Please design the bottom of a refrigerator's foamed shell, with the roof of the compressor bay behind it. x runs from the cabinet's middle, y back from its front face, z from the floor.

- Sides: inner faces at x = ±296.2, front flanges ending at ±272. Back panel: inner face y = 525.4, lower edge z = 240. A front rail supports the piece at z = 65.
- Liner above: underside at z = 114, stepping up at y = 306 to z = 279. Leave 38 mm for foam.
- Compressor and lifted tray: behind y = 365, up to z = 231.
- Door: a plastic strip starts at z = 97; the gasket magnet spans z = 90.5 to 101. Kick plate screws: x = 0 and ±247, z = 80.
- Through the bay's roof (x, y): 4.76 mm tubes at (-225, 375), (±247, 470), (±247, 506), (235, 442), (235, 406), (235, 375); 8 mm tube at (-165, 498); 16 mm sleeves at (0, 453.5), (180, 495); a capillary hooked from x = 197 to 235 at y = 375.
- Foam enters from the bay through a 20 mm hole, which a snap-in plug then closes.

Yearly need: 3,000.

One 0.8 mm galvanised sheet, laser-cut and folded, forms sill, underside, bay wall and bay roof, so the foam has no cross seam to leak through. It is spot-welded to its neighbours and powder-coated with them.

The underside lies on the rail at z = 65. The bay wall stands at y = 345, 20 mm clear of the compressor, and the bay's roof at z = 240 leaves 9 mm over the lifted tray. Both keep 38 mm of foam to the liner. Flanges 20 mm wide along the sides and back take the welds.

The sill rises to z = 97, where the plastic strip starts. It covers only 6.5 mm of the magnet's 10.5 mm, so the gasket's pull there must be tested.

Tubes get holes 0.5 to 0.7 mm over their size. The hooked capillary cannot pass a round hole, so it shares a 52 x 10 mm slot with the tube beside it. The foam's 20 mm hole is in the bay wall, where a plug can close it.

The model, in FreeCAD:

```python
"""Base. Sill, underside and compressor bay in one sheet"""

import FreeCAD as App
import Part
from FreeCAD import Vector

SIDE = 297
DEPTH = 527
T = 0.8
FLANGE, LAP, RELIEF = 25, 20, 2
BAFFLE_Y = 432
DUCT = 42
BACK = BAFFLE_Y + DUCT
BASE_Z, BAY_Y, BAY_Z = 65, 345, 240  # underside and compressor bay
MOUTH, SILL = SIDE - FLANGE, 97
INNER, REAR = SIDE - T, DEPTH - 2 * T
POUR_D = 20
KICK_TOP = 73
SLEEVE_D = 16
PILOT = 2.7
CONDUIT_AT = (180, 495)
EVAPORATOR_D = 8
PASS_PITCH = 36
SIDE_PASSES = range(80, 471, 130)
TAIL_X = 235
LINK_X = 247
LINK_Y = 424
DRIER_Y = 375
SUCTION_XS, SUCTION_Y, HOT_X = (-70, -165), 498, -225
TROUGH_SIZE = (496, DUCT - 1, 15)
HOT_YS = (LINK_Y + PASS_PITCH / 2, LINK_Y - PASS_PITCH / 2)

# Both ends of each tube, where it passes the roof of the bay
LEFT_CONDENSER = [(HOT_X, DRIER_Y), (-LINK_X, SIDE_PASSES[-1])]
RIGHT_CONDENSER = [(TAIL_X, HOT_YS[0]), (LINK_X, SIDE_PASSES[-1])]
BACK_CONDENSER = [(s * LINK_X, SIDE_PASSES[-1] + PASS_PITCH) for s in (-1, 1)]
WARM_LOOP = [(TAIL_X, HOT_YS[1]), (TAIL_X, DRIER_Y)]
HOT_TUBES = (LEFT_CONDENSER, BACK_CONDENSER, RIGHT_CONDENSER, WARM_LOOP)
AFT = Vector(0, 1, 0)
UP = Vector(0, 0, 1)

PIPE_WAY = (TAIL_X - 19, DRIER_Y)
KICK_SCREWS = [(s * 247, -T, KICK_TOP + 7) for s in (-1, 0, 1)]
DRAIN = (0, BACK - TROUGH_SIZE[1] / 2)
POUR_HOLE = (0, BAY_Y, 150)


def block(xs, ys, zs):
    return Part.makeBox(xs[1] - xs[0], ys[1] - ys[0], zs[1] - zs[0], Vector(xs[0], ys[0], zs[0]))


def fold(points, way, t=T):
    """Sheet with square bends and an inside radius of one thickness, extruded by way.

    The metal lies left of the line through the points, with way pointing at the viewer.
    """
    axis = Vector(way).normalize()
    lefts = [axis.cross(b - a).normalize() for a, b in zip(points, points[1:])]
    near, far = [points[0]], [points[0] + lefts[0] * t]
    for p, m, n in zip(points[1:], lefts, lefts[1:]):
        turn, radius = (1, 2 * t) if m.cross(n).dot(axis) > 0 else (-1, t)
        centre = p + (m + n) * (turn * radius)
        for side, r in ((near, radius), (far, 3 * t - radius)):
            side += [centre - v * (turn * r) for v in (m, (m + n).normalize(), n)]
    near.append(points[-1])
    far.append(points[-1] + lefts[-1] * t)

    edges = []
    for side, following in ((near, far[-1]), (far[::-1], near[0])):
        for k in range(0, len(side) - 2, 3):
            edges.append(Part.LineSegment(side[k], side[k + 1]).toShape())
            edges.append(Part.Arc(side[k + 1], side[k + 2], side[k + 3]).toShape())
        edges.append(Part.LineSegment(side[-2], side[-1]).toShape())
        edges.append(Part.LineSegment(side[-1], following).toShape())
    section = Part.Face(Part.Wire(edges))
    return section.extrude(way)


def holes(places, d, axis=UP, depth=8):
    """Cylinders that reach the depth to both sides of their places."""
    return [Part.makeCylinder(d / 2, 2 * depth, Vector(*place) - axis * depth, axis) for place in places]


sill = fold([Vector(-MOUTH, y, z) for y, z in ((0, SILL), (0, BASE_Z), (LAP, BASE_Z))],
            Vector(2 * MOUTH, 0, 0))
underside = fold([Vector(RELIEF - INNER, y, z) for y, z in
                  ((LAP, BASE_Z), (BAY_Y, BASE_Z), (BAY_Y, BAY_Z), (REAR, BAY_Z), (REAR, BAY_Z + LAP))],
                 Vector(2 * (INNER - RELIEF), 0, 0))
front_sides = fold([Vector(x, BAY_Y - RELIEF, z) for x, z in
                    ((-INNER, BASE_Z + LAP), (-INNER, BASE_Z), (INNER, BASE_Z), (INNER, BASE_Z + LAP))],
                   Vector(0, 2 * RELIEF - BAY_Y, 0))
bay_wall = fold([Vector(x, y, BASE_Z + LAP + 1) for x, y in
                 ((INNER, BAY_Y - LAP), (INNER, BAY_Y), (-INNER, BAY_Y), (-INNER, BAY_Y - LAP))],
                Vector(0, 0, BAY_Z - BASE_Z - LAP - 2))
bay_roof = fold([Vector(x, REAR - RELIEF, z) for x, z in
                 ((-INNER, BAY_Z + LAP), (-INNER, BAY_Z), (INNER, BAY_Z), (INNER, BAY_Z + LAP))],
                Vector(0, BAY_Y + 1 - REAR + RELIEF, 0))
strip = block((0.2 - INNER, INNER - 0.2), (BAY_Y - T, BAY_Y), (BASE_Z + RELIEF, BASE_Z + LAP))
sheet = sill.multiFuse([underside, front_sides, bay_wall, bay_roof, strip]).removeSplitter()

cuts = holes(KICK_SCREWS, PILOT, AFT)
cuts += holes([POUR_HOLE], POUR_D, AFT)
cuts += holes([(*end, BAY_Z) for tube in HOT_TUBES for end in tube], 5.5)
cuts += holes([(SUCTION_XS[1], SUCTION_Y, BAY_Z)], EVAPORATOR_D + 0.5)
cuts.append(block((PIPE_WAY[0] - 26, PIPE_WAY[0] + 26), (PIPE_WAY[1] - 5, PIPE_WAY[1] + 5), (BAY_Z - 5, BAY_Z + 5)))
cuts += holes([(*CONDUIT_AT, BAY_Z), (*DRAIN, BAY_Z)], SLEEVE_D + 0.5)

result = sheet.cut(cuts).removeSplitter()
Part.show(result)
```
